Three of these in each toy car, 600,000 a year, keep the axles from sliding through their brackets. Each sits on a plain 2 mm steel axle and rubs on the flat outer face of a steel bracket, round a 2.1 mm hole, at up to 670 rpm and without grease. From that face to the wheel's hub there is at least 3.35 mm when the axle is centred in its play, and 0.25 mm of that must stay free at the bracket. A side push on a wheel puts 15 N on the collar, which must not slip. A child pushes it on by hand, either way round, with far less than 60 N. The moulds have no side cores.

A soft, slippery plastic suits both jobs, gripping the axle and rubbing on steel, so the collar is HDPE. It is 2.8 mm long and 5 mm across; with 0.25 mm left at the bracket, at least 0.3 mm remains to the wheel's hub.

The bore is 2.1 mm and clears the axle. Three lands, 0.8 mm wide and 1.9 mm across, do the gripping. I estimate 27 N to push the collar on, easy for a child and, while it is fresh, above the 15 N it must hold. But HDPE kept under strain relaxes, and may lose half its grip within months: that would leave about 13.5 N, and the collar could slip. So the lands must be widened from 0.8 to 1 mm: in proportion, that gives about 34 N fresh, still easy for a child, and 17 N at half the grip. The grip needs a test on such collars that have sat on their axles for some months; if they slip below 15 N, the lands must be wider still.

A child will not check which end goes first, so both are alike. The outside tapers 1° each way from the middle, where the mould parts, which keeps the parting line off the rubbing faces. Both mouths of the bore have a 0.3 mm lead-in, and the outer edges are rounded 0.3 mm.

CAD program (build123d, mm):

```python
"""Collar. Both ends are alike, and either may bear on the bracket."""

import math
from build123d import *

DRAFT = 1  # degrees, on moulded walls
LEAD_IN = 0.3  # at the mouths of bores and the ends of axles
COLLAR_D, COLLAR_L, COLLAR_ROUND = 5, 2.8, 0.3
LAND_COUNT = 3
AXLE_BORE, AXLE_GRIP = 2.1, 1.9  # the bore, and across its lands
COLLAR_LAND_W = 0.8


def slope(height):
    """What the draft takes off a wall of this height."""
    return height * math.tan(math.radians(DRAFT))


def push_bore(d, grip, land_w, length, lead_ins, guide=LEAD_IN):
    """The room of a push-fit bore from z = 0, with a lead-in at its first end or at both. Its lands rise from the height `guide`, here straight after the lead-in."""
    with BuildPart() as bore:
        with BuildSketch():
            Circle(d / 2)
            with PolarLocations(d / 2, LAND_COUNT):
                Rectangle(grip / 2, land_w, mode=Mode.SUBTRACT)
            Circle(grip / 2)
        extrude(amount=length)
        with BuildSketch(Plane.XZ):
            Polygon((0, 0), (d / 2 + LEAD_IN, 0), (d / 2, LEAD_IN), *([(d / 2, guide)] if guide > LEAD_IN else []),
                    (0, guide + d / 2), align=None)
        mouth = revolve(axis=Axis.Z)
        if lead_ins == 2:
            mirror(mouth, about=Plane.XY.offset(length / 2))
    return bore.part


bore = push_bore(AXLE_BORE, AXLE_GRIP, COLLAR_LAND_W, COLLAR_L, 2)
end_r = COLLAR_D / 2 - slope(COLLAR_L / 2)
with BuildPart() as collar:
    with BuildSketch(Plane.XZ) as section:
        Polygon((0, 0), (end_r, 0), (COLLAR_D / 2, COLLAR_L / 2), (end_r, COLLAR_L), (0, COLLAR_L), align=None)
        fillet(section.vertices().group_by(Axis.X)[1], COLLAR_ROUND)
    revolve(axis=Axis.Z)
    add(bore, mode=Mode.SUBTRACT)

result = collar.part
```
